Between a rover's two body boxes is a 112 mm gap with the battery in it. We need a cover for that gap which also holds a cooling fan. It comes off upward for every battery change. Two a year.

Datum: the base plate's top, at the middle of the gap.

- Body boxes: both 99 mm high, with doorways 91 mm wide facing the gap.
- Base plate: 116 mm wide here, with M3 threads 30 mm fore and aft and 53 mm to each side.
- Battery tray: 89 mm wide, 44 mm high, on the centreline.
- Fan: 80 x 80 x 25 mm, M4 holes on a 71.5 mm square, blowing through the top at the datum. Keep it at least 20 mm above the tray, because leads run there.

It sees hands and dry dust, no other load.

The boxes close both ends, so the cover only needs two sides and a roof. It is one constant section with a foot along each side, 111 mm long, which leaves 0.5 mm to each box.

I print it in PETG, standing on its end. The layers then follow the section round its corners, and the roof needs no support; only the fan's hole does.

Walls are 2.5 mm. The cover is 96 mm wide outside and 91 mm inside, in line with the doorways and 1 mm clear of the tray on each side. At 99 mm high its roof is flush with the boxes. The fan hangs beneath it and ends 27.5 mm above the tray.

The feet reach 58 mm from the centreline and carry four 3.4 mm holes, so four screws from above free the cover. A 76 mm opening and four 4.5 mm holes in the roof suit the fan. By itself that opening lets fingers reach the blades, which turn just below it. So I fit a bought finger guard for 80 mm fans on top, 3 mm thick and held by the fan's four screws. Guard, roof, fan flange and lock nut take 3 + 2.5 + 4 + 5 = 14.5 mm, so the screws are M4 x 16. Only the guard and the screw heads stand above the boxes. Each side wall also has two small slots above the screws.

The part in OpenSCAD (millimetres):

```openscad
// Middle cover. The datum, the base plate's top at the middle of the gap, lies at x = 14, y = 0, z = 204; x runs fore and aft.

$fn = 96;

M3 = 3.4;
M4 = 4.5;
DECK_Z = 202;
DECK_T = 2;
TOP_Z = 303;
WALL = 2.5;
SEAM = 0.5;
FLOOR_Z = DECK_Z + DECK_T;
WAIST_X0 = -42;
WAIST_X1 = 70;
WAIST_Y = 48;
LEDGE_Y = 58;
LEDGE_SCREWS = [for (x = [-16, 44], y = [-53, 53]) [x, y]];
TOP_FAN = 80;
TOP_FAN_PITCH = 71.5;
TOP_FAN_X = 14;
CHAMFER = 1;
eps = 0.01;

module section() {
    half = [
        [WAIST_Y - WALL, TOP_Z - WALL],
        [WAIST_Y - WALL, FLOOR_Z],
        [LEDGE_Y, FLOOR_Z],
        [LEDGE_Y, FLOOR_Z + WALL],
        [WAIST_Y, FLOOR_Z + WALL],
        [WAIST_Y, TOP_Z - CHAMFER],
        [WAIST_Y - CHAMFER, TOP_Z]
    ];
    polygon(concat(half, [for (i = [len(half) - 1 : -1 : 0]) [-half[i][0], half[i][1]]]));
}

// a hole down through one wall, from its top face at z = 0
module hole(d) {
    translate([0, 0, -WALL - eps])
        cylinder(d = d, h = WALL + 2 * eps);
}

module slot(length, width) {
    hull()
        for (y = [-1, 1])
            translate([0, y * (length - width) / 2])
                circle(d = width);
}

difference() {
    translate([WAIST_X0 + SEAM, 0, 0])
        rotate([90, 0, 90])
            linear_extrude(height = WAIST_X1 - WAIST_X0 - 2 * SEAM)
                section();

    translate([TOP_FAN_X, 0, TOP_Z]) {
        hole(TOP_FAN - 4, $fn = 192);
        for (x = [-1, 1], y = [-1, 1])  // these screws also hold the finger guard on top
            translate([x * TOP_FAN_PITCH / 2, y * TOP_FAN_PITCH / 2, 0])
                hole(M4);
    }

    for (p = LEDGE_SCREWS)
        translate([p[0], p[1], FLOOR_Z + WALL])
            hole(M3);

    for (p = LEDGE_SCREWS)  // a slot above each screw
        if (p[1] > 0)
            translate([p[0], 0, FLOOR_Z + 8])
                rotate([90, 0, 0])
                    linear_extrude(height = 2 * (WAIST_Y + eps), center = true)
                        slot(10, 6);
}
```
